Needed: a guard for the wires that run through the hollow motor shaft of a robot joint. It turns with the joint's output and drives the output encoder at the far end.

Distances run backward from a stop in the gear's output cover:

- 0 to 8.9 mm: a plain 10 mm bore in the cover, which must hold the guard without slip or play.
- From 9.3 mm on: the motor shaft, bored to 10.4 mm, spinning at up to 4,830 rpm.
- 56.1 to 60.1 mm: a ball bearing of 10 mm bore in the shaft's tail. It centres the guard, which is slid through it from the front, together with the cover.
- 60.5 to 63.2 mm: the encoder ring's hub, bored to 10.02 mm. It stops against the guard's end.
- Inside: a nylon liner of 8.45 mm outside diameter.

The encoder reads to 18 bits, so its ring must run true. 600 a year.

Between the liner and the spinning shaft there is less than 1 mm for a wall, so I want a stiff metal. Drawn stainless 304 tube comes near the size, doesn't rust and needs little work: saw it, face it to 63.2 mm and grind the outside. The bore is 8.5 mm and the wall about 0.75 mm.

The outside has two diameters that look alike. The front 8.9 mm is ground to 10.03 mm and presses into the cover up to its stop, so no screw or pin is needed. The rest is 9.99 mm, which slides through the tail bearing with 0.01 mm of play. The larger end stays in the cover and never has to pass the bearing. A short taper joins the two, and a 0.2 mm chamfer on the front end leads the press fit in.

The bearing sits right beside the encoder, so the ring runs true even if the cover's bore is slightly off line. Along the shaft the tube keeps 0.2 mm clear all round.

The model, in CadQuery:

```python
"""Cable tube 20. Guards the cables from the motor shaft and turns the output encoder: pressed into the cover, and ground to slide through the tail bearing.
The piece is drawn from its encoder end (z = 0) forward; its front end, at the stop in the cover, is at z = 63.2."""

import cadquery as cq

LEAD_IN = 0.3
CHAMFER = 0.2

cup_length = 26
gear_length = 22.5  # ahead of the seam
motor_length = 21

TEETH_FRONT = 1.3
CUP_ROOM = 0.8
POT_FLOOR = 2
BEARING_WIDTH = 4
SEAL_WIDTH = 3
LOCK_LIP = 0.8
NUT_THICK = 1.8
BEARING_BACK, CAM_WEB = -1.6, 2
CAM_BACK = BEARING_BACK + BEARING_WIDTH
LOCK_FRONT = CAM_BACK + LOCK_LIP + SEAL_WIDTH
CAM_FRONT = LOCK_FRONT + 0.4 + CAM_WEB
NOSE_BACK = CAM_FRONT + NUT_THICK + 0.2
COVER_HUB_BACK = NOSE_BACK + 0.4
NOSE_FRONT = COVER_HUB_BACK + SEAL_WIDTH + 0.2
TUBE_SEAT = NOSE_FRONT + 0.4  # the cover holds the cable tube from here on
TUBE_D = 10
TUBE_BORE = 8.5
TUBE_PRESS = 0.03
TUBE_PLAY = 0.01
TUBE_NOSE = 1
WINDING_GAP = 0.5
CAP_THICK = 3
TUBE_TAIL = 7.1

cup_floor = gear_length - TEETH_FRONT - cup_length
seat_length = POT_FLOOR + CUP_ROOM - cup_floor
cap_front = -seat_length - motor_length - 2 * WINDING_GAP
cap_back = cap_front - CAP_THICK
tube_length = gear_length + TUBE_NOSE - (cap_back - TUBE_TAIL)
tube_pilot = gear_length + TUBE_NOSE - TUBE_SEAT

body, pilot, step = TUBE_D - TUBE_PLAY, TUBE_D + TUBE_PRESS, tube_length - tube_pilot

result = (
    cq.Workplane("XZ")
    .polyline([
        (TUBE_BORE / 2, 0),
        (body / 2 - CHAMFER, 0),
        (body / 2, CHAMFER),
        (body / 2, step - LEAD_IN),
        (pilot / 2, step),
        (pilot / 2, tube_length - CHAMFER),
        (pilot / 2 - CHAMFER, tube_length),
        (TUBE_BORE / 2, tube_length),
    ])
    .close()
    .revolve(360, (0, 0), (0, 1))
)
```
